A fitter turns each of two clamps inside a tap-off box by hand with this lever, which points toward the other clamp when shut and into the box when open. It drives an 8 mm square, 3.2 mm long, on a shaft whose end is tapped M6, and an interlock slider moves 1.4 mm behind it; measured from the shaft's axis, a fixed tab that has to stop it in both positions has its face 13 mm toward the inside of the box and runs from 13 to 33 mm away from the other clamp, the side wall's lining is 31.6 mm away, and a padlock hole lies 82.7 mm toward the other clamp. The hand may push with 200 N, also against the stops; one piece should serve both clamps, at 4,000 a year.

The stops set the width. At 26 mm, both edges lie 13 mm from the axis, so the same edge meets the tab's face when shut and its end when open. The second clamp uses the opposite edge, and as the outline is symmetrical, one lever fits both.

A tail of 27 mm overlaps the tab by 14 mm. Its rounded corners swing at 29 mm from the axis and clear the wall's lining by 2.6 mm.

The arm ends in a finger grip folded forward, away from the slider. Its outer face is 62.7 mm out, which leaves 20 mm to the padlock hole's centre.

I cut it from 3.4 mm mild steel, fold it once and zinc plate it. The plate is 0.2 mm thicker than the square is long, so the end screw clamps it without play along the shaft. Pushed with 200 N at 61 mm, the section beside the square hole (373 mm³) sees 33 N/mm² in bending.

The model, in OpenSCAD:

```openscad
// Clamp lever.

$fn = 96;

HEAVY = 3.42;
SHAFT_FLATS = 8;
LEVER_W = 26;

START = -27;             // free end of the lever
BEND_X = 61;             // middle of the upright
TOP = 20;
CORNER_R = 3;
eps = 0.01;

// A rectangle with its lower right corner rounded.
module bend_outline(size, r) {
    hull() {
        translate([size[0] - r, r]) circle(r);
        square([size[0] - r, size[1]]);
        translate([0, r]) square([size[0], size[1] - r]);
    }
}

// A bent sheet's section, from its outer size and its inside radius.
module section(size, t, radius) {
    difference() {
        bend_outline(size, radius + t);
        translate([-eps, t])
            bend_outline([size[0] - t + eps, size[1] - t + eps], radius);
    }
}

// Cutter that rounds a corner at the origin, through a sheet of thickness t.
module corner_cut(r, t) {
    translate([0, 0, -eps])
        linear_extrude(t + 2 * eps)
            difference() {
                translate([-eps, -eps]) square(r + eps);
                translate([r, r]) circle(r);
            }
}

difference() {
    translate([START, 0, 0])
        rotate([90, 0, 0])
            linear_extrude(LEVER_W, center = true)
                section([BEND_X + HEAVY / 2 - START, TOP], HEAVY, HEAVY);

    for (m = [0, 1]) mirror([0, m, 0]) {
        // free end
        translate([START, -LEVER_W / 2, 0])
            corner_cut(CORNER_R, HEAVY);
        // top of the upright
        translate([BEND_X - HEAVY / 2, -LEVER_W / 2, TOP])
            rotate([0, 90, 0])
                corner_cut(CORNER_R, HEAVY);
    }

    // square hole for the shaft
    translate([0, 0, HEAVY / 2])
        cube([SHAFT_FLATS + 0.15, SHAFT_FLATS + 0.15, HEAVY + 2 * eps], center = true);
}
```
